Inside a telescopic strut, a ball nut travels along a honed stainless tube on the end of a rod. The free end of that rod needs steadying, and the nut must never strike the bearing housing at the bottom of the stroke.

- Nut: 24 g6 outside; it stands 20 mm out of the rod's end face.
- Tube bore: 36 H7.
- Bearing housing: a flat end face, 28 mm inside and 35.5 mm outside. A clamp ring, 20 mm inside, is screwed into it flush, and a screw passes through the middle. This part must meet the face before the nut meets the ring, with up to 5,800 N: 3,800 N from the drive before the controller stops it, and 2,000 N from the load on the strut.
- Side load: part of the strut's own weight, under 70 N. Travel 275 mm at 1.1 mm/s, a few moves an hour.
- It must stay on the nut in both directions and be removable.
- High vacuum, no oil; 0 to 75 °C.
- 120 pieces a year.

A slow, lightly loaded slide against stainless steel without oil calls for a different metal that does not gall. Phosphor bronze suits, and it also takes the blows as an end stop.

The sleeve is 21 mm long, 1 mm more than the nut, so it reaches the housing first. The contact ring, from 28 to 35.5 mm, has some 270 mm² after chamfers, which makes 5,800/270 = 21 MPa.

The 24 H7 bore centres it on the nut. The outside is 35.9 mm, which leaves 0.1 mm of play in the tube: enough to run free at both ends of the temperature range, small enough to steady the rod. Both diameters are turned in one chucking, so they run true to each other. An M3 set screw through the 6 mm wall holds the sleeve on the nut; at 5 mm long it ends about 1 mm below the surface and cannot score the tube. The last 2 mm, next to the rod, are turned down to 31 mm.

The model, in build123d:

```python
"""Guide sleeve. z = 0 is the end that meets the bearing housing; the rod's end face is at z = 21."""

from math import hypot
from build123d import *

EDGE = 0.5
SMALL_EDGE = 0.3
DOWN = (Align.CENTER, Align.CENTER, Align.MAX)
TUBE_BORE = 36
SET_SCREW = 3
NUT_D = 24
SLEEVE_OUT, SLEEVE_BORE = [(TUBE_BORE - 0.1, 19), (31, 2)], NUT_D  # steadies the rod, and is its inner stop; H7 on the nut's g6 centres it
SLEEVE_D, SLEEVE_L = SLEEVE_OUT[0][0], sum(length for _, length in SLEEVE_OUT)


def facing(origin, normal, x_dir=(0, 0, 1)):
    """The plane of a side face; its x runs along the piece unless told otherwise."""
    return Plane(origin, x_dir, normal)


def drill(d, depth):
    Cylinder(d / 2, depth, align=DOWN, mode=Mode.SUBTRACT)


def contour(steps, edge=EDGE, inside=False, z=0):
    """(r, z) along (diameter, length) steps, with every outer corner chamfered."""
    way, points = -1 if inside else 1, []
    for i, (d, length) in enumerate(steps):
        before, after = (min(edge, way * (d - steps[k][0]) / 2) if 0 <= k < len(steps) else edge for k in (i - 1, i + 1))
        points += [(d / 2 - way * before, z), (d / 2, z + before)] if before > 0 else [(d / 2, z)]
        z += length
        points += [(d / 2, z - after), (d / 2 - way * after, z)] if after > 0 else [(d / 2, z)]
    return [p for p, q in zip(points, [None] + points) if q is None or hypot(p[0] - q[0], p[1] - q[1]) > 1e-6]


def spin(outer, inner=None):
    """Revolves the section between two contours about Z."""
    inner = inner or [(0, outer[0][1]), (0, outer[-1][1])]
    with BuildSketch(Plane.XZ) as section:
        Polygon(*outer, *inner[::-1], align=None)
    revolve(section.sketch, Axis.Z)


def lathe(outside, inside=None, edge=EDGE, z=0):
    spin(contour(outside, edge, z=z), inside and contour(inside, edge, True, z))


with BuildPart() as sleeve:
    lathe(SLEEVE_OUT, [(SLEEVE_BORE, SLEEVE_L)], SMALL_EDGE)
    with Locations(facing((SLEEVE_D / 2, 0, SLEEVE_L / 2), (1, 0, 0))):
        drill(SET_SCREW, SLEEVE_D / 2)

result = sleeve.part
```
